On the left of a four-wheeled robot, one plate carries both wheel drives and takes the screws of the frame. Measure from the midpoint between the axles, x forward, z up. At x ±155 a gear motor comes from inside: 25 mm pilot 2 mm high, four M4 threads on a 35 mm circle, at 45 degrees to x. From outside comes an axle housing with the same pilot and a 54 mm flange, with four M4 screws on a 46 mm circle, in line with x and z. Both must be in line. A wheel twists the plate by about 10 N m. M4 screws arrive from inside:
- floor: x −105, 19, 116, z −12
- bulkheads: x −65.5, 103.5, z 8 and 23
- end ties: x ±180, z −16 and 30
- brace: x 19, z 25

A cover hangs outside the plate, with a notch at each axle, 56 mm wide and open up to z 28. A sponge strip 8 mm wide seals it against the plate's outer face, round each notch and, between the notches, from z −23 to −15. The plate must back the strip all the way.

Mass counts; 20 a year.

Motor and axle have to share one centre, so both pilots enter the same 25.03 mm bore from opposite sides. Each is 2 mm high, and the plate must be thicker than 4 mm to keep them apart. I choose 4.76 mm 6061-T6, which also holds M4 threads. A folded sheet could do neither.

The outline is laser cut, 382 x 66 mm, and only the two bores, threads and countersinks need machining.

The motor's screws go in from outside, under the housing's flange, so their heads are countersunk. Their circle of 35 mm plus a 9 mm head ends at 44 mm, well within the 54 mm flange. The housing's own screws find tapped holes on the 46 mm circle.

For mass there are two windows, 68 x 40 mm, but only between the bulkheads. Outside them the plate alone carries the wheel's twist to the end tie and stays whole. A 14 mm web between the windows holds the brace's screw and the middle floor screw.

The model, in OpenSCAD:

```openscad
// Left side plate. The origin is midway between the axles, on the outer face: x is forward, y up (the brief's z), and z runs inward. The constants named Z are heights over the ground.

$fn = 96;

AXLE_X = 155;
NOTCH_W = 56;
PLATE = 4.76;
CLEAR_4 = 4.5;
TYRE_D = 270;
AXLE_Z = TYRE_D / 2;
AXLE_FLANGE_PCD = 46;
WHEEL_MOTOR_PCD = 35;
WHEEL_MOTOR_BOSS = 25;
FLOOR_Z = 111;
BULKHEAD_X = 19;  // their middle
BULKHEAD_GAP = 73;  // from there to each web
FLANGE_HOLE = 11.5;
FLOOR_SCREWS_X = [-105, 19, 116];
FLOOR_SCREW_Z = 123;
BULKHEAD_SCREWS_Z = [143, 158];
CROSS_X = 190;
CROSS_HOLE = 10;
CROSS_SCREWS_Z = [119, 165];
BRACE_SCREW_Z = 160;
PLATE_END = 191;  // the side plates' ends
PLATE_Z = [105, 171];  // and edges
SEAL_W = 8;  // the sponge strip that runs along them
eps = 0.01;

function circle_points(diameter, count, start = 0) =
    [for (k = [0 : count - 1]) let (a = start + 360 * k / count) diameter / 2 * [cos(a), sin(a)]];

// Along the robot, and above the axles: for floor, bulkheads, cross members and brace.
side_plate_screws = [
    for (x = FLOOR_SCREWS_X) [x, FLOOR_SCREW_Z - AXLE_Z],
    for (way = [-1, 1], z = BULKHEAD_SCREWS_Z) [BULKHEAD_X + way * (BULKHEAD_GAP + FLANGE_HOLE), z - AXLE_Z],
    for (way = [-1, 1], z = CROSS_SCREWS_Z) [way * (CROSS_X - CROSS_HOLE), z - AXLE_Z],
    [BULKHEAD_X, BRACE_SCREW_Z - AXLE_Z]
];

module rounded_rectangle(width, height, r) {
    offset(r = r)
        square([width - 2 * r, height - 2 * r], center = true);
}

module holes(points, diameter) {
    for (p = points)
        translate(p)
            circle(d = diameter);
}

// A 90 degree countersink in the outer face; sink is its diameter there.
module countersink(sink) {
    translate([0, 0, -eps])
        cylinder(h = sink / 2 + eps, r1 = sink / 2 + eps, r2 = 0);
}

module profile() {
    difference() {
        translate([0, (PLATE_Z[0] + PLATE_Z[1]) / 2 - AXLE_Z])
            rounded_rectangle(2 * PLATE_END, PLATE_Z[1] - PLATE_Z[0], 2);
        for (y = [PLATE_Z[0] - AXLE_Z, PLATE_Z[1] - AXLE_Z + 2])
            translate([0, y])
                rounded_rectangle(2 * (AXLE_X - NOTCH_W / 2 - SEAL_W), 2 * (FLOOR_Z - PLATE_Z[0]), 4);
        // between the bulkheads, and either side of the brace
        for (way = [-1, 1])
            translate([BULKHEAD_X + way * 41, 7])
                rounded_rectangle(68, 40, 8);
        holes(side_plate_screws, 4);
        for (x = [-AXLE_X, AXLE_X])
            translate([x, 0]) {
                circle(d = WHEEL_MOTOR_BOSS + 0.03);
                holes(circle_points(AXLE_FLANGE_PCD, 4), 4);
                holes(circle_points(WHEEL_MOTOR_PCD, 4, 45), CLEAR_4);
            }
    }
}

difference() {
    linear_extrude(height = PLATE)
        profile();
    for (x = [-AXLE_X, AXLE_X], p = circle_points(WHEEL_MOTOR_PCD, 4, 45))
        translate([x + p[0], p[1], 0])
            countersink(9);
}
```
